Two hardened gear pins in a servo stand fixed in the case, and their 1.5 mm tips need side support from the aluminium cover, which is lowered over both at once without a view of them. Design the guide that sits in the cover, the same for both pins; 6,000 are needed a year. Measured from the guide's open face, the tips reach 1.9 and 1.3 mm in, a greased gear turns 0.1 mm away, and the cover's outer surface is 2.9 mm behind at the thinner place. Beside one pin, the teeth of a wheel, which can rise level with that face, pass 1.44 mm from the pin's axis. The more heavily loaded tip pushes sideways with about 310 N at stall.

Aluminium would wear where the hard tip presses and the gear's end face rubs, so I turn a plain sleeve from C360 brass and press it into the cover. Its body is 2.63 mm across for a 2.6 mm seat. That keeps it 0.13 mm inside the path of the passing teeth and still leaves 0.56 mm of wall.

The bore is 1.51 mm, 0.01 mm over the tip. The press fit closes it by roughly 0.02 mm, which would shut the tip out, so once the sleeve is in the cover I have the bore sized to 1.51 mm again with a bottoming reamer. At 310 N on about 1.45 mm of contact, the pressure is 310 / (1.5 × 1.45) = 143 MPa, which the brass takes at rest. A length of 2.1 mm covers the longer tip and leaves 0.8 mm of cover behind the sleeve at the thin place.

Because the cover goes on blind, the mouth is countersunk to 2.1 mm to gather the tips. The other end has a 0.15 mm chamfer to start the press fit.

The part in build123d (millimetres):

```python
"""Cover bush, drawn upside down: its open face is z = 0, its body lies below, and the pin enters from above."""

from build123d import *

EDGE = 0.15
LEAD_IN = 0.3
PIN_D = 1.5
TIP_PLAY = 0.01
BUSH_PRESS = 0.03
FLANGE_D = 4
SLEEVE_D, SLEEVE_L = 2.6, 2.1  # the teeth of the wheel beside one pin clear it sideways
SLEEVE_BORE = PIN_D + TIP_PLAY
ON_PLANE, UNDER_PLANE = (Align.CENTER, Align.CENTER, Align.MIN), (Align.CENTER, Align.CENTER, Align.MAX)


def level(z):
    return Plane.XY.offset(z)


d = SLEEVE_D
length = SLEEVE_L
bore = SLEEVE_BORE
flange_t = 0

with BuildPart() as part:
    Cylinder((d + BUSH_PRESS) / 2, length, align=UNDER_PLANE)
    chamfer(part.edges().group_by(Axis.Z)[0], EDGE)
    if flange_t:
        Cylinder(FLANGE_D / 2, flange_t, align=ON_PLANE)
    with Locations(level(flange_t)):
        CounterSinkHole(bore / 2, bore / 2 + LEAD_IN, length + flange_t, 90)

result = part.part
```
